Our drone carries a 6 kg carton by two hooks, and this reusable part gives them something to hold. The carton is 6 mm card, 400 x 300 mm on top and 288 mm wide inside; it is filled through one end, and its top can be die-cut. The origin is the middle of the top's outer face. The hooks, 4 mm thick with a 6.7 mm mouth, close at x ±60, y 0, 11 mm up. The belly's floor, 1.5 mm thick, lies 3 mm over the top; it is open from x -75 to 75 and from y -17 to 17, and has 9 mm holes at (-58, 27) and (58, -27) to stop swinging. A switch wants to be pressed at (40.5, 11), 12.7 mm up, whichever way round the carton is. Nothing may stand 20 mm or more above the top, or the carton won't slide under. Flight pulls with 180 N; in a hard landing the carton soon sags onto the ground. Fifty a year.

Card tears at small fixings, so the hanger lies inside and bears the top from fold to fold. Two beams, 284 mm long and 26 mm wide, stand under the hooks, joined by a spine.

PA12 powder suits the ribs and pins, and survives repeated use. Each beam is a 2 mm plate with a rib below, 22 mm deep in the middle and 4 mm at the ends. A quarter of 180 N at each end, 132 mm from the ears, bends it with about 16 MPa; the taper keeps the stress much the same along the beam.

Ears stand up through slots in the card and carry 6 mm bars, which fit the hooks' mouths. With 90 N on 16 mm between the ears, a bar sees 17 MPa at most.

Two tapered pins enter the belly's holes. A 0.6 mm barb on each snaps through the card and keeps the hanger up while the carton stands. Two posts, placed point-symmetrically, press the switch either way round; they are 5.6 mm across, and stand 0.5 mm nearer the middle than its plunger. The highest point is 15.5 mm up.

CAD program (build123d, mm):

```python
"""Parcel hanger."""

from build123d import *

BELLY_Z = 248
HOOK_X = 60
HOOK_Z = 33
HOOK_DROP = 25
SERVO_EARS = 13.9
BAR_D, HANGER_EARS, HANGER_EAR_L = 6, (8, 12), 14
HANGER_T, HANGER_SPINE, HANGER_BEAM, HANGER_WEB = 2, 34, (26, 284), (2.5, 22, 4)  # web: thickness, depth in the middle and at the ends
GUIDE_PINS, GUIDE_D, GUIDE_H, GUIDE_TAPER, GUIDE_BARB = ((-58, 27), (58, -27)), 8, 15.5, 7, 0.6  # on the ground the hanger passes 4.5 under the belly's pads
SWITCH_POST = 5.6
SWITCH_CASE = (12.8, 6.5, 5.8)
SWITCH_PLUNGER = (-1.5, 6.3)
PARCEL_SWITCH = (39, 16)
PARCEL, PARCEL_WALL, PARCEL_DROP = (400, 300, 225), 6, 20  # top, sides and bottom are one sheet, and it is filled from the rear
PARCEL_TOP = PARCEL_DROP + PARCEL[2]
LOW = (Align.CENTER, Align.CENTER, Align.MIN)
HIGH = (Align.CENTER, Align.CENTER, Align.MAX)
SIDES = (-1, 1)


def shape(points, plane=Plane.XY, radius=0, inset=0):
    """A closed outline on a plane, with rounded corners, drawn in by inset."""
    with BuildSketch(plane) as sketch:
        with BuildLine():
            Polyline(*points, close=True)
        make_face()
        if inset:
            offset(amount=-inset, kind=Kind.INTERSECTION)
        if radius:
            fillet(sketch.vertices(), radius)
    return sketch.sketch


def upright(points):
    """The half section of a round piece along z, from radii and heights."""
    return shape(points, Plane.XZ)


PARCEL_SWITCH_AT = Location((PARCEL_SWITCH[0], SERVO_EARS, PARCEL_SWITCH[1]), (90, 0, 180))
PLUNGER = Location((*SWITCH_PLUNGER, SWITCH_CASE[2] / 2), (90, 0, 0))
PARCEL_PLUNGER = (PARCEL_SWITCH_AT * PLUNGER).position
SWITCH_POSTS = [(side * PARCEL_PLUNGER.X, side * (PARCEL_PLUNGER.Y - 0.5)) for side in SIDES]  # either way round, one of them tells the latch that a parcel hangs there

bar, under, (web, deep, shallow) = BELLY_Z + HOOK_Z - HOOK_DROP - PARCEL_TOP, -PARCEL_WALL - HANGER_T, HANGER_WEB
half, pin, foot = HANGER_BEAM[1] / 2, GUIDE_D / 2, HANGER_EAR_L / 2
with BuildPart() as guide:  # its barb snaps through the card, and keeps the hanger up while the carton stands
    revolve(upright([(0, under), (pin, under), (pin, 0), (pin + GUIDE_BARB, 0), (pin, 2), (pin, GUIDE_H - GUIDE_TAPER), (1, GUIDE_H), (0, GUIDE_H)]), Axis.Z)
with BuildPart() as hanger:
    with BuildSketch(Plane.XY.offset(under)) as outline:
        Rectangle(2 * HOOK_X, HANGER_SPINE)
        with GridLocations(2 * HOOK_X, 0, 2, 1):
            Rectangle(*HANGER_BEAM)
        fillet(outline.vertices(), 6)
    extrude(amount=HANGER_T)
    with Locations((0, 0, under)):
        Box(2 * HOOK_X, web, deep / 2, align=HIGH)
    for x in (-HOOK_X, HOOK_X):
        rib = [(-half, under), (half, under), (half, under - shallow), (HANGER_SPINE, under - deep), (-HANGER_SPINE, under - deep), (-half, under - shallow)]
        extrude(shape(rib, Plane.YZ.offset(x)), web / 2, both=True)
        for side in SIDES:
            ear = shape([(x - foot, under), (x + foot, under), (x + foot, 0), (x + 3.5, bar + 4.5), (x - 3.5, bar + 4.5), (x - foot, 0)], Plane.XZ.offset(side * sum(HANGER_EARS) / 2))
            extrude(ear, (HANGER_EARS[1] - HANGER_EARS[0]) / 2, both=True)
        with Locations(Location((x, 0, bar), (90, 0, 0))):
            Cylinder(BAR_D / 2, sum(HANGER_EARS))
    with Locations(*GUIDE_PINS):
        add(guide)
    with Locations(*[(x, y, under) for x, y in SWITCH_POSTS]):
        Cylinder(SWITCH_POST / 2, BELLY_Z + PARCEL_PLUNGER.Z - PARCEL_TOP - under, align=LOW)

result = hanger.part
```
